Each prosthetic knee has two of these pivot pins, which makes 3,000 a year. The pin carries a pair of PTFE-lined bushes with 10.02 mm bores. They sit in a member between two bars and measure 24.0 mm over their flanges.

Both bars grip the pin in blind seats of 9.95 mm diameter and 5.8 mm depth. With the pin home, their inner faces must stand 24.2 mm apart, because that gap sets the side play.

An M6 screw comes through each bar and pulls it against the pin's end. It reaches 7.1 mm past the floor of the seat.

The worse of the two places takes 8.3 kN, cyclic, while rocking 14°. The other swings through 53° as the knee bends, and 26° the other way as it yields under load. The bushes run dry, in dust and sweat, and the pin must not turn in the bars.

The length follows from the gap and the seats: 24.2 + 2 × 5.8 = 35.8 mm. The pin is then the spacer, and tightening the screws cannot pinch the bushes.

Each end carries half of 8.3 kN on about 7.75 mm between the middle of the bush and the middle of the seat. That is 32 N·m, or 330 MPa in a solid 10 mm pin. Stainless 420 carries it, resists sweat and can be induction hardened, which a dry bush needs to run against.

It is turned, hardened and ground to 9.98 mm. That slides in the bushes and presses into the seats. Both ends have a 0.3 mm chamfer to start the press.

The M6 threads are 8.6 mm deep, 1.5 mm past the screw. Between the two drilled holes about 14 mm stays solid, where the bending is greatest.

The part in build123d (millimetres):

```python
"""Short axle."""

import math
from build123d import *

def tan(angle):
    return math.tan(math.radians(angle))


FRAME_HALF = 21.5  # from the pin's middle to the outer face of a bar
INNER_HALF = 11  # half the width of the member between the bars, without the flanges
THRUST_T = 1
SIDE_PLAY = 0.1
FORK_HALF = INNER_HALF + THRUST_T + SIDE_PLAY
AXLE_D, AXLE_PLAY, AXLE_EDGE = 10, 0.02, 0.3
LEAD_IN = 0.4
AXLE_THREAD, AXLE_PITCH, AXLE_CORE, AXLE_MOUTH = 6, 1, 5, 0.8
AXLE_GROOVE_X, AXLE_GROOVE_WIDTH, AXLE_GROOVE_DEPTH = 17.5, 4, 0.4  # not used here: this pin is tapped and has no grooves
CAP_HEIGHT = 1.6
CAP_SHANK = 9
BAR_SEAT = 5.8
BAR_T = FRAME_HALF - FORK_HALF
BAR_CAP_DEPTH = CAP_HEIGHT + 0.1
TOP = (Align.CENTER, Align.CENTER, Align.MAX)


def drilled(d, depth, point=140):
    """The room that a drill leaves: full diameter down to depth, then its point."""
    with BuildPart() as hole:
        with BuildSketch(Plane.XZ):
            Polygon((0, 0), (0, -depth - d / 2 / tan(point / 2)), (d / 2, -depth), (d / 2, 0), align=None)
        revolve(axis=Axis.Z)
    return hole.part


def lead_in(d, size=LEAD_IN):
    """The chamfer at the mouth of a bore that goes down from z = 0."""
    return Solid.make_cone(d / 2 - 0.1, d / 2 + size, size + 0.1, Plane.XY.offset(-size - 0.1))


AXLE_R = (AXLE_D - AXLE_PLAY) / 2
SHORT_AXLE = 2 * (FORK_HALF + BAR_SEAT)
AXLE_RUNOUT = 1.5 * AXLE_PITCH  # of the tap past the screw, and of the drill past the tap
LONG_AXLE_TAP = CAP_SHANK + AXLE_RUNOUT
SHORT_AXLE_TAP = LONG_AXLE_TAP - (BAR_T - BAR_CAP_DEPTH - BAR_SEAT)
length = SHORT_AXLE
tap_depth = SHORT_AXLE_TAP

with BuildPart() as pin:
    Cylinder(AXLE_R, length)
    chamfer(pin.edges().filter_by(GeomType.CIRCLE), AXLE_EDGE)
    if tap_depth:
        with Locations(Pos(0, 0, length / 2), Pos(0, 0, -length / 2) * Rot(180, 0, 0)):
            Cylinder(AXLE_THREAD / 2, tap_depth, align=TOP, mode=Mode.SUBTRACT)
            add(drilled(AXLE_CORE, tap_depth + AXLE_RUNOUT), mode=Mode.SUBTRACT)
            add(lead_in(AXLE_THREAD, AXLE_MOUTH), mode=Mode.SUBTRACT)
    else:
        with BuildSketch(Plane.XZ):
            with Locations((AXLE_R, AXLE_GROOVE_X), (AXLE_R, -AXLE_GROOVE_X)):
                Rectangle(2 * AXLE_GROOVE_DEPTH, AXLE_GROOVE_WIDTH)
        revolve(axis=Axis.Z, mode=Mode.SUBTRACT)

result = pin.part
```
